- Sits between a stereo depth camera and the plastic wall that it looks through, and stops light from the camera's own projector leaking into its two imagers.
- Datum: centre of the camera's front, which measures 71 × 14 mm.
- Three eyes, each 6 mm across, at x −25, 0 and 25. The widest view is 87°.
- The wall is parallel to the camera, 2 mm away, with a 10 mm port for each eye.
- The gap varies a little, as camera and wall hang on different pieces.
- It must stay on the camera while that is fitted.
- Indoors, no load. 2,000 a year.

A gap that varies calls for something soft, so this is self-adhesive foam, cut on a steel-rule die. It is 3 mm thick for a 2 mm gap: squeezed by a third, it keeps touching if the gap opens a little. The adhesive holds it on the camera.

The outline is 67 × 14 mm, inside the camera's front, with 3 mm corners. Each eye has its own 8 mm hole, which leaves 17 mm of foam between neighbours to block the projector's light.

The holes must not cut into the picture. At half of 87° a ray from the eye's centre moves sideways by 2 × tan 43.5° = 1.9 mm across the gap, well within the hole's 4 mm radius. The narrowest foam beside a hole is 3 mm, enough to handle without tearing.

The model, in build123d:

```python
"""Camera gasket. It keeps the projector's light out of the two imagers."""

from build123d import *

FOAM = 1.5
GASKET = 2
DEPTH_BODY = (71, 14, 11)
DEPTH_EYES = (-25, 0, 25)
DEPTH_EYE = 8


def rounded(z, w, h, radius, y=0):
    with BuildSketch(Plane.XY.offset(z)) as shape:
        with Locations((0, y)):
            RectangleRounded(w, h, radius)
    return shape.sketch


with BuildPart() as part:
    extrude(rounded(0, DEPTH_BODY[0] - 4, DEPTH_BODY[1], 3), amount=FOAM * GASKET)
    with Locations([(x, 0) for x in DEPTH_EYES]):
        Hole(DEPTH_EYE / 2)

result = part.part
```
